This piece closes the foot of a 1.7 kg desk robot and carries its battery and power board. Datum: the body's axis, table at z = 0, +y to the rear.

- Four pads, 2 mm high, with 6.2 mm plugs, at (±49.5, ±49.5). At the same places 2.9 mm screws go up into the frame, whose feet sit at z = 9.
- Body shells stand on it between radii 79 and 84, at z = 5, on a 3° cone. Each has a 6 mm notch, front or rear.
- Battery 38 × 68 × 19, centred at y = -17, with a 2 mm foam pad above and its lead at the rear. Its plug is at (-2, 32), and two fingers must reach it.
- Door 60 × 95 × 2.4, centred at y = -6.5, flush below; 2.2 mm screws at x = ±25.5.
- Power board underside at z = 22, holes at (±25, 24) and (±25, 68).
- A 4.5 mm harness rises at (0, 21) and must be tied at z = 52.

Dry rooms; 30,000 a year.

Screws, battery and board all come from straight above or below, so one ABS moulding with a plain up-and-down pull can do it all. The floor is 2.4 mm thick. Its edge stops at radius 82, so it tucks under the shells, and a spigot of radius 78.8 centres them; two 5.6 mm keys stop them turning.

The battery bay is 39 × 69 mm inside with 2 mm walls. Its roof lies at z = 24.8, which squeezes the foam from 2 to 1.4 mm so the pack cannot rattle. A slot at the rear lets the lead out, and a 36 × 18 mm window behind it admits two fingers.

The frame's screws sit in 6.4 mm wells. These hide the heads and then take the pads' plugs, which locates the pads. Over the door the floor steps up by 2 mm, so the recess keeps a 2 mm wall above it. Slim bosses carry the board, and a post on the bay's roof takes the cable tie.

The model, in build123d:

```python
"""Base plate."""

from math import radians, tan
from build123d import *

WALL = 2.4
INNER_WALL = 2.0
DRAFT = 1.0
ROOT = 0.6
GAP = 0.2  # between mouldings that show
BIG_HOLE = 3.2
SMALL_PILOT = 1.7
SMALL_BOSS = 4.4
WELL = 6.4
PCB = 1.6
PAN = 4
FACE_Y, FACE_Z, LEAN = -70, 288, 10  # centre of the screen
MAIN_Y = 19
MAIN_SEAT = -17.5
EGG = [(84, 5), (93, 19), (99, 44), (102, 82), (98, 120), (87, 150), (70.5, 175), (50.8, 191)]  # radius, height
EGG_FOOT = EGG[0][1]
FOOT_BORE = 79
SEAT_DRAFT = 3
BUTTON_Z = 121.5
BUTTON_SEAT = 82
BASE_R = 82
FOOT_H = 2
BASE_SEAT = 9
FEET = [(x, y) for x in (-49.5, 49.5) for y in (-49.5, 49.5)]
BATTERY, BATTERY_Y, PAD = (38, 68, 19), -17, 2  # two 18650 cells side by side
DOOR = (60, 95)
DOOR_Y = -6.5
DOOR_SCREWS = [(x, DOOR_Y) for x in (-25.5, 25.5)]
BASE_FLOOR = FOOT_H + WALL
BAY_ROOF = BASE_FLOOR + BATTERY[2] + 0.7 * PAD
POWER_Y = 53
POWER_Z = 22
POWER_HOLES = [(x, y) for x in (-25, 25) for y in (-29, 15)]
DRIVE_Y = -22
DRIVE_Z = 138
NECK = Rot(0, 0, PAN)
FACE = NECK * Pos(0, FACE_Y, FACE_Z) * Rot(90 - LEAN, 0, 0)
BUTTON = Pos(0, -BUTTON_SEAT, BUTTON_Z) * Rot(90, 0, 0)
MAIN = FACE * Pos(0, MAIN_Y, MAIN_SEAT) * Rot(0, 180, 0)
POWER = Pos(0, POWER_Y, POWER_Z)
DRIVE = Pos(0, DRIVE_Y, DRIVE_Z) * Rot(0, 180, 0)
BUTTON_REAR = BUTTON * Pos(0, 0, -PCB) * Rot(0, 180, 0)
POWER_REAR = POWER * Rot(0, 180, 0)
HARNESS_D = 4.5
BASE_TIE = Pos(0, 16.5, 52) * Rot(0, 0, 90)
POWER_TOP, DRIVE_TOP, MAIN_TOP = (frame * Pos(0, 0, PCB) for frame in (POWER, DRIVE, MAIN))
SOCKETS = {  # board face, x, y, turn, series and ways
    "supply foot": (POWER_TOP, -4, -28.5, 0, ("PH", 4)), "signal foot": (POWER_TOP, 12, 8.3, 180, ("GH", 8)), "card foot": (POWER_TOP, 24.5, 24, -90, ("GH", 5)),
    "battery": (POWER_REAR, 2, -21, 0, ("PH", 5)), "link foot": (POWER_TOP, 15, -21, 0, ("PH", 10)),
    "right speaker": (POWER_TOP, 24.5, 1, 90, ("PH", 2)), "left speaker": (POWER_TOP, 24.5, -10, 90, ("PH", 2)),
    "link": (DRIVE_TOP, -15, 11, 0, ("PH", 10)), "pan motor": (DRIVE_TOP, 4.5, 11, 0, ("PH", 6)), "tilt motor": (DRIVE_TOP, 18.5, 11, 0, ("GH", 6)),
    "button": (DRIVE_TOP, 0, -10.5, 0, ("PH", 4)), "pan home": (DRIVE_TOP, -16, -10.5, 0, ("PH", 3)), "tilt home": (DRIVE_TOP, 16, -10.5, 0, ("PH", 3)),
    "supply": (MAIN_TOP, -65, -8, 90, ("PH", 4)), "signal": (MAIN_TOP, -65, 6, -90, ("GH", 8)), "card": (MAIN_TOP, -65, 19.5, -90, ("GH", 5)),
    "front microphone": (MAIN_TOP, -15, 28.5, 0, ("PH", 2)), "rear microphone": (MAIN_TOP, -23, 28.5, 0, ("PH", 2)), "touch foil": (MAIN_TOP, 46, 28.5, 0, ("PH", 2)),
    "chest": (BUTTON_REAR, 0, -12, 0, ("PH", 4)),
}


def turned(profile, at=(0, 0)):
    """A profile of (radius, z), turned about an upright axis."""
    return Solid.revolve(Face(Wire.make_polygon([(r, 0, z) for r, z in profile])), 360, Axis.Z).moved(Pos(*at))


def bosses(places, d, tip, root, draft=DRAFT):
    """Drafted studs, d across at the tip."""
    return [turned([(0, tip), (d / 2, tip), (d / 2 + abs(root - tip) * tan(radians(draft)), root), (0, root)], at) for at in places]


def bores(places, d, z0, z1):
    return bosses(places, d, z0, z1, 0)


def pilots(places, d, mouth, floor):
    """Drafted pilot holes for thread-forming screws, with a lead-in."""
    way, end = (1 if floor > mouth else -1), d / 2 - abs(floor - mouth) * tan(radians(0.6))
    return [turned([(0, mouth), (d / 2 + 0.3, mouth), (d / 2, mouth + 0.4 * way), (end, floor), (0, floor)], at) for at in places]


def block(x, y, tip, root, draft=DRAFT):
    """A drafted rib or lug that spans x and y at its tip."""
    grow = abs(root - tip) * tan(radians(draft))
    (x0, x1), (y0, y1) = sorted(x), sorted(y)
    ends = [Wire.make_polygon([(x0 - g, y0 - g, z), (x1 + g, y0 - g, z), (x1 + g, y1 + g, z), (x0 - g, y1 + g, z)]) for g, z in ((0, tip), (grow, root))]
    return Solid.make_loft(ends, ruled=True)


def tie_post(tie, root):
    """The post under a cable tie, from the height of its root."""
    x, y, z = tie.position
    return bosses([(x, y)], HARNESS_D - 0.1, z + (4 if z > root else -4), root, 0.6)


def about(middle, width):
    return middle - width / 2, middle + width / 2


def edges_at(part, z):
    """The edges that lie level at that height."""
    return part.edges().filter_by(lambda edge: all(abs((edge @ t).Z - z) < 1e-4 for t in (0, 0.5, 1)))


def foot_seat(r):
    """The slightly conical face by which the shells stand on the base."""
    return r, EGG_FOOT - (EGG[0][0] - r) * tan(radians(SEAT_DRAFT))


def socket_place(name):
    face, x, y, turn, _ = SOCKETS[name]
    return face * Pos(x, y, 0) * Rot(0, 0, turn)


def battery_bay(grow=0):
    """The room for the battery, open below, or its wall so far outside it."""
    return block(about(0, BATTERY[0] + 1 + 2 * grow), about(BATTERY_Y, BATTERY[1] + 1 + 2 * grow), BAY_ROOF + grow, BASE_FLOOR)


def door_recess(grow=0):
    with BuildPart() as recess:
        with BuildSketch(Plane.XY.offset(FOOT_H)), Locations((0, DOOR_Y)):
            RectangleRounded(*[size + 2 * (GAP + grow) for size in DOOR], 4 + GAP + grow)
        extrude(amount=WALL + grow)
    return recess.part.solid()


def lead_slot():
    """The battery's lead leaves the bay here for its plug."""
    return block((-4, 4), about(BATTERY_Y + BATTERY[1] / 2 + 2, 6), 12, BASE_FLOOR)


spigot, step = FOOT_BORE - GAP, BASE_FLOOR + INNER_WALL
board = [(x, y + POWER_Y) for x, y in POWER_HOLES]
with BuildPart() as base:
    with BuildSketch(Plane.XZ):
        Polygon((0, FOOT_H), (BASE_R - 1, FOOT_H), (BASE_R, FOOT_H + 1), foot_seat(BASE_R), foot_seat(spigot), (spigot, EGG_FOOT + 2), (spigot - 0.6, EGG_FOOT + 2.8),
                (spigot - 1.8, EGG_FOOT + 2.8), (spigot - 2, BASE_FLOOR), (0, BASE_FLOOR), align=None)
    revolve(axis=Axis.Z)
    add([block(about(0, 5.6), (s * (spigot - 1), s * (FOOT_BORE + 1.3)), EGG_FOOT + 2, BASE_FLOOR, 0) for s in (1, -1)])  # keys of the shells
    add([*bosses(FEET, WELL + 2 * INNER_WALL, BASE_SEAT, BASE_FLOOR), door_recess(INNER_WALL), *bosses(board, SMALL_BOSS, POWER_Z, BASE_FLOOR)])
    fillet(edges_at(base, BASE_FLOOR).filter_by(lambda edge: (edge @ 0.5).length < spigot - 6), ROOT)
    add([battery_bay(INNER_WALL), *bosses(DOOR_SCREWS, SMALL_BOSS, BASE_FLOOR + 8, step), *tie_post(BASE_TIE, BAY_ROOF + INNER_WALL)])
    add([door_recess(), battery_bay(), lead_slot()], mode=Mode.SUBTRACT)
    with BuildSketch(Plane.XY.offset(BASE_FLOOR)), Locations((0, socket_place("battery").position.Y - 2)):  # two fingers reach the battery's plug
        RectangleRounded(36, 18, 3)
    extrude(amount=INNER_WALL, mode=Mode.SUBTRACT)
    add(bosses(FEET, WELL, BASE_SEAT - WALL, FOOT_H) + bores(FEET, BIG_HOLE, FOOT_H, BASE_SEAT), mode=Mode.SUBTRACT)
    add(pilots(DOOR_SCREWS, SMALL_PILOT, BASE_FLOOR, BASE_FLOOR + 6.4) + pilots(board, SMALL_PILOT, POWER_Z, POWER_Z - 8), mode=Mode.SUBTRACT)

result = base.part
```
